A hoist's handle turns endlessly below its rope, and this part, 200 a year, is the lower half of the body that stays with the rope. It carries 1.5 kN on a thrust bearing of 28 mm outside diameter, whose seat is the datum, and guides the 15 mm shaft in a bush 19 mm across and 10 mm long. A cap closes it 21 mm above the seat, with a 43.9 mm spigot and four M5 screws on a 57 mm circle that pull the load across. Below, it grips the top of a slip ring, 43.8 mm across, whose upper end is 27 mm under the seat, and must stay above the turning shell at 37 mm under. A cable socket with an M12 × 1.5 thread joins the slip ring's leads inside, and a clip for that cable needs an M4 thread.

The load enters through four M5 threads and leaves through the bearing's seat, so the metal between them matters. The floor is 10 mm thick, as long as the bush. Its shear is greatest at the bearing's edge: 1.5 kN / (π × 28 × 10 mm²) = 1.7 MPa. Each thread takes 0.4 kN, and 7075 gives strong threads at low weight.

The body is 70 mm across with 44 mm bores at both ends. The M5 threads, 13 mm deep, sit in the middle of the 13 mm wall. Thrust seat and bush seat are turned in one chucking, so they are square to each other.

Under the floor a 40 mm room, 17 mm high, takes the socket's leads. The slip ring enters 8 mm and is held by a radial M5 screw. The lower end stops 2 mm above the turning shell, with a rim of 84 mm.

A milled flat seats the socket. The clip's M4 thread goes into the solid floor.

CAD program (CadQuery, mm):

```python
"""Swivel cup. The thrust bearing's seat is at z = 135, and the rope is above."""

import math
import cadquery as cq

PITCH = {2: 0.4, 3: 0.5, 4: 0.7, 5: 0.8, 6: 1, 8: 1.25, 10: 1.5, 12: 1.75, 16: 2}
STEM_BUSH = (19, 10)
SWIVEL_D, SWIVEL_RIM, SWIVEL_BORE, SWIVEL_PCD = 70, 84, 44, 57
CUP_FROM = 100
CUP_FLOOR = 135
CUP_TO = 156
STATOR_TOP = 108
STATOR_SCREW = (120, 104)
WIRE_ROOM = 40
CUP_INLET, INLET_TURN, INLET_FACE = 118.5, 40, (18, 1.2)
COIL_CLIP_ANGLE = 310
COIL_CLIP_Z = 142
CLIP_REACH = 13
CLIP_THREAD = 10
SWIVEL_THREAD = 13


def disc(d, z0, z1):
    return cq.Workplane("XY", origin=(0, 0, z0)).circle(d / 2).extrude(z1 - z0)


def tapped(places, d, depth):
    """A blind thread, with its core hole two pitches deeper."""
    thread = places.circle(d / 2).extrude(-depth)
    core = places.circle((d - PITCH[d]) / 2).extrude(-depth - 2 * PITCH[d])
    return thread.union(core)


def ease(piece, size, *rims):
    """Lead-in chamfers on round rims, each given by diameter and height."""
    return (
        piece.edges("%CIRCLE")
        .filter(lambda e: any(abs(2 * e.radius() - d) < 1e-3 and abs(e.Center().z - z) < 1e-3 for d, z in rims))
        .chamfer(size)
    )


def polar(r, angle):
    return r * math.cos(math.radians(angle)), r * math.sin(math.radians(angle))


def radial(angle, r, z):
    """A place on a cylinder, its z pointing outward."""
    return cq.Plane(origin=(*polar(r, angle), z), xDir=(0, 0, -1), normal=(*polar(1, angle), 0))


ON_COIL_CLIP = radial(COIL_CLIP_ANGLE, SWIVEL_D / 2, COIL_CLIP_Z - CLIP_REACH)
ON_INLET = radial(INLET_TURN, SWIVEL_D / 2 - INLET_FACE[1], CUP_INLET)
ON_STATOR_SCREW = radial(STATOR_SCREW[0], SWIVEL_RIM / 2, STATOR_SCREW[1])

under = CUP_FLOOR - STEM_BUSH[1]
cup = (
    disc(SWIVEL_D, CUP_FROM, CUP_TO)
    .union(disc(SWIVEL_RIM, CUP_FROM, CUP_FROM + 9))
    .cut(disc(SWIVEL_BORE, CUP_FLOOR, CUP_TO))
    .cut(disc(SWIVEL_BORE, CUP_FROM, STATOR_TOP))
    .cut(disc(WIRE_ROOM, CUP_FROM, under))  # the socket's lead plugs into the slip ring's here
    .cut(disc(STEM_BUSH[0], under, CUP_FLOOR))
)
cup = ease(cup, 0.5, (SWIVEL_BORE, CUP_TO), (SWIVEL_BORE, CUP_FROM), (SWIVEL_RIM, CUP_FROM), (SWIVEL_RIM, CUP_FROM + 9), (STEM_BUSH[0], CUP_FLOOR))

swivel_screws = cq.Workplane("XY", origin=(0, 0, CUP_TO)).polarArray(SWIVEL_PCD / 2, 45, 360, 4)
cup = (
    cup.cut(tapped(swivel_screws, 5, SWIVEL_THREAD))
    .cut(cq.Workplane(ON_INLET).circle(INLET_FACE[0] / 2).extrude(INLET_FACE[1]))
    .cut(cq.Workplane(ON_INLET).circle(12 / 2).extrude(-SWIVEL_D / 4))  # M12 x 1.5 for the cable socket
    .cut(cq.Workplane(ON_STATOR_SCREW).circle(5 / 2).extrude(-SWIVEL_RIM / 4))  # M5, holds the slip ring
    .cut(tapped(cq.Workplane(ON_COIL_CLIP), 4, CLIP_THREAD))
)

result = cup
```
